A power and signal box in the cabin of a drone needs a base that carries its circuit board and closes it from below. From the centre of the base, the board is 110 x 64 mm and 1.6 mm thick, with 3.2 mm fixing holes at (±50.5, ±27.5); it carries the cable sockets, and needs air under its solder joints. The lid is 120 x 74 mm, fixed at (±48, ±41.5), and shuts on a 2 mm sponge gasket that must be squeezed to 1.3 mm; the board's fixings lie inside the gasket. The box stands on two posts at (±68, 0), 7 mm above the cabin floor. Plugging in cables presses on it with up to 50 N. Damp and wash water can reach the cabin. 5,000 a year are needed.

Water must not creep in through a screw hole, so every hole inside the gasket has to be blind. That is easy to mould, and PA6-GF30 is stiff and holds thread-forming screws.

The floor is 3 mm thick. Screw bosses of 6.5 mm hang 5.5 mm below it, which leaves 1.5 mm to the cabin floor. Their 2.5 mm pilot holes stop 1.5 mm before the bottom. This gives the screws length without a thick floor.

The board rests on posts 2 mm high, for its solder joints. Posts at its four corners alone are not enough while cables are plugged in: between posts 101 mm apart, 50 N in the middle bends the board by about 50 x 101³ / (48 x 22,000 x 21.8) = 2.2 mm, and its joints strike the floor. So three more rests stand under the board, 4 mm across and 2 mm high, without holes, at (0, 0) and (0, ±29.5); they halve the span and keep the sag well under 1 mm, at about 2.2 / 8 = 0.3 mm midway between rests and posts. At the lid's screws, stops 1.3 mm high set the gasket's squeeze however hard the screws are tightened. The lid's ears lie outside the gasket at the long sides. Two further ears at the ends reach the floor posts, for an overall size of 152 x 92 mm. All of it draws straight, the outside with 1 degree of draft and the pilot holes with half a degree.

CAD program (FreeCAD, mm):

```python
"""Hub tray."""

import math

import FreeCAD as App
import Part
from FreeCAD import Vector

DRAFT = 1
CLEAR = {3: 3.4, 4: 4.5, 5: 5.5, 6: 6.6}  # ISO 273 medium
PILOT = {2.9: 2.4, 4.2: 3.4}  # for thread-forming screws
HUB = (120, 74, 16)
SIDES = (-1, 1)


def corners(size, at=(0, 0)):
    return [(at[0] + i * size[0] / 2, at[1] + j * size[1] / 2) for i in SIDES for j in SIDES]


def rect(w, h, r, z):
    """A wire round a rectangle with rounded corners, at height z."""
    x, y = w / 2, h / 2
    k = r * (1 - math.sqrt(0.5))
    edges = [
        Part.LineSegment(Vector(-x + r, -y, z), Vector(x - r, -y, z)),
        Part.Arc(Vector(x - r, -y, z), Vector(x - k, -y + k, z), Vector(x, -y + r, z)),
        Part.LineSegment(Vector(x, -y + r, z), Vector(x, y - r, z)),
        Part.Arc(Vector(x, y - r, z), Vector(x - k, y - k, z), Vector(x - r, y, z)),
        Part.LineSegment(Vector(x - r, y, z), Vector(-x + r, y, z)),
        Part.Arc(Vector(-x + r, y, z), Vector(-x + k, y - k, z), Vector(-x, y - r, z)),
        Part.LineSegment(Vector(-x, y - r, z), Vector(-x, -y + r, z)),
        Part.Arc(Vector(-x, -y + r, z), Vector(-x + k, -y + k, z), Vector(-x + r, -y, z)),
    ]
    return Part.Wire([e.toShape() for e in edges])


def plate(outline, z0, z1, draft):
    """A rounded plate from z0 to z1; it narrows toward z1."""
    w, h, r = outline
    inset = abs(z1 - z0) * math.tan(math.radians(draft))
    return Part.makeLoft(
        [rect(w, h, r, z0), rect(w - 2 * inset, h - 2 * inset, r - inset, z1)], True, True
    )


def discs(d, places, z0, z1, draft=0):
    """Round pins from z0 to z1; with draft they narrow toward z1."""
    height = abs(z1 - z0)
    direction = Vector(0, 0, 1 if z1 > z0 else -1)
    if not draft:
        return [Part.makeCylinder(d / 2, height, Vector(x, y, z0), direction) for x, y in places]
    end = d / 2 - height * math.tan(math.radians(draft))
    return [Part.makeCone(d / 2, end, height, Vector(x, y, z0), direction) for x, y in places]


HUB_FEET = [(s * (HUB[0] / 2 + 8), 0) for s in SIDES]


def case_screws(size):
    """The lid's screws, in the ears at the long sides."""
    return corners((size[0] - 24, size[1] + 9))


def board_size(size):
    return size[0] - 10, size[1] - 10


def board_screws(size):
    return corners((size[0] - 9, size[1] - 9))


CASE_FLOOR = 3
CASE_RISE = 2
SEAL_SET = 1.3


def case_ears(size):
    return size[0] - 14, size[1] + 18, 5


def case_rim(size):
    return size[0] + 2, size[1] + 2, 8


def case_base(size, draft):
    base = plate(case_rim(size), CASE_FLOOR, 0, draft)
    base = base.fuse(plate(case_ears(size), CASE_FLOOR, 0, draft)).removeSplitter()
    posts = discs(6.4, case_screws(size), CASE_FLOOR, CASE_FLOOR + SEAL_SET, draft)  # the lid stops on these
    posts += discs(7.5, board_screws(board_size(size)), CASE_FLOOR, CASE_FLOOR + CASE_RISE, draft)
    return base.fuse(posts).removeSplitter()


def moulded_base(size):
    places = [*case_screws(size), *board_screws(board_size(size))]
    base = case_base(size, DRAFT)
    base = base.fuse(plate((size[0] + 32, 16, 7), CASE_FLOOR, 0, DRAFT)).removeSplitter()
    base = base.fuse(discs(6.5, places, 0, -5.5, DRAFT)).removeSplitter()
    return base.cut(discs(PILOT[2.9] + 0.1, places, CASE_FLOOR + CASE_RISE, -4, 0.5))


tray = moulded_base(HUB)
rests = discs(4, [(0, 0), (0, -29.5), (0, 29.5)], CASE_FLOOR, CASE_FLOOR + CASE_RISE, DRAFT)  # rests under the board's middle, for the push of the plugs
tray = tray.fuse(rests).removeSplitter()
tray = tray.cut(discs(CLEAR[3], HUB_FEET, CASE_FLOOR, 0))

result = tray
Part.show(result)
```
